- Keeps the inner rings of two ball bearings apart on the shaft of a turning wrist.
- Bearings: 35 mm bore, 72 mm outside, 17 mm wide, inner rings about 47 mm across and with 1.1 mm corners. The facing sides are 50 mm apart.
- Shaft: 35.01 mm, ground. A shoulder 44 mm in diameter backs the first bearing, and a locknut at the far end clamps the whole stack.
- A second sleeve, 50 mm long and 64 mm in bore, stands between the outer rings.
- The part turns with the shaft, slowly, through half a turn.
- 60 a year, assembled by hand.

Only the length matters for the bearings. If this sleeve differs from the one between the outer rings, the locknut loads the balls sideways. So it is turned from thick C45 tube, parted off and faced to 50 mm, with both ends flat and parallel.

The outside is 44 mm, the same as the shaft's shoulder. Both inner rings are then backed over the same width, and the sleeve stays clear of the seals and of the outer sleeve.

The bore is 35.2 mm. It slides over the ground seat without marking it, and need not be precise because the bearings do the centring. All four edges have a 0.5 mm chamfer, which helps the sleeve onto the shaft and keeps burrs off the bearing faces. Blackening protects it and hardly changes its length.

The part in build123d (millimetres):

```python
"""Inner spacer."""

from build123d import *

LEAD_IN = 0.5
BLOCK_L = 90
WRIST_BEARING = (35, 72, 17)
WRIST_LIP = 3
SPACER_L = BLOCK_L - 2 * WRIST_LIP - 2 * WRIST_BEARING[2]
SHAFT_SHOULDER = 44
INNER_SPACER = (WRIST_BEARING[0] + 0.2, SHAFT_SHOULDER)
ON = (Align.CENTER, Align.CENTER, Align.MIN)


def ring(bore, outside, length):
    with BuildPart() as tube:
        Cylinder(outside / 2, length, align=ON)
        Hole(bore / 2)
    return tube.part


def spacer(bore, outside):
    with BuildPart() as sleeve:
        add(ring(bore, outside, SPACER_L))
        chamfer(sleeve.edges().filter_by(GeomType.CIRCLE), LEAD_IN)
    return sleeve.part


result = spacer(*INNER_SPACER)
```
